This small part closes two kinds of shaft end in a pallet shuttle, always under an M8 screw.

**On four ends of wheel axles** it holds the wheel's flange.
- The flange has a bore of 35 mm and a recess Ø42 × 7 mm deep; the part bears on the recess's floor. The bore's keyway, 10 mm wide and 3.3 mm deep, cuts through it.
- The axle ends 0.5 mm below that floor.
- A wheel is bolted flat over the recess, so nothing may stand out of it.
- The wheel carries up to 5.6 kN; scrubbing sideways, it may pull with half of that.

**On two gearmotor shafts** it holds a pinion by its ball bearing.
- The part bears on the inner ring, Ø35 to Ø43.6 mm. The ring's corner of 1 mm lets its flat face begin only at about Ø37.
- It must not touch the outer ring, which stands still.

Service is at −40 to +50 °C. The yearly need is 1,200, all alike.

One size can serve both places if its rim falls between 37 and 42 mm. I take Ø40: it bears on a ring 2 mm wide in the flange, which 2.8 kN presses with 13 MPa, the keyway's gap taken off, has 1 mm of air all round in the recess, and stays within the bearing's inner ring, whose face it meets over a width of 1 mm.

The thickness is 6.5 mm, so the washer ends 0.5 mm below the wheel's seat. The M8 countersink is 4.5 mm deep and leaves 2 mm of steel under it. That sinks the head flush, where a cap head would foul the wheel.

The washer is turned from C45 bar, which gives flat, parallel faces and a countersink true to the rim. The hole is 9 mm. Small chamfers keep the rims from digging in, and a black finish is enough in a greased, covered place.

CAD program (OpenSCAD, mm):

```openscad
// Axle washer.

$fn = 96;

SCREW = 8;
CLEAR = 9;  // ISO 273 clearance hole
SINK = 2.24;  // ISO 10642 head, in diameters
LEAD = 0.5;  // chamfer of both outer rims
AXLE_WASHER_D = 40;
AXLE_WASHER_T = 6.5;

// The (radius, z) outline of the washer.
module washer_section(screw, bore, d, thickness, edge = LEAD) {
    r = bore / 2;
    big = d / 2;
    sink = (SINK * screw - bore) / 2;
    polygon([
        [r, 0],
        [big - edge, 0],
        [big, edge],
        [big, thickness - edge],
        [big - edge, thickness],
        [SINK * screw / 2, thickness],
        [r, thickness - sink]
    ]);
}

rotate_extrude()
    washer_section(SCREW, CLEAR, AXLE_WASHER_D, AXLE_WASHER_T);
```
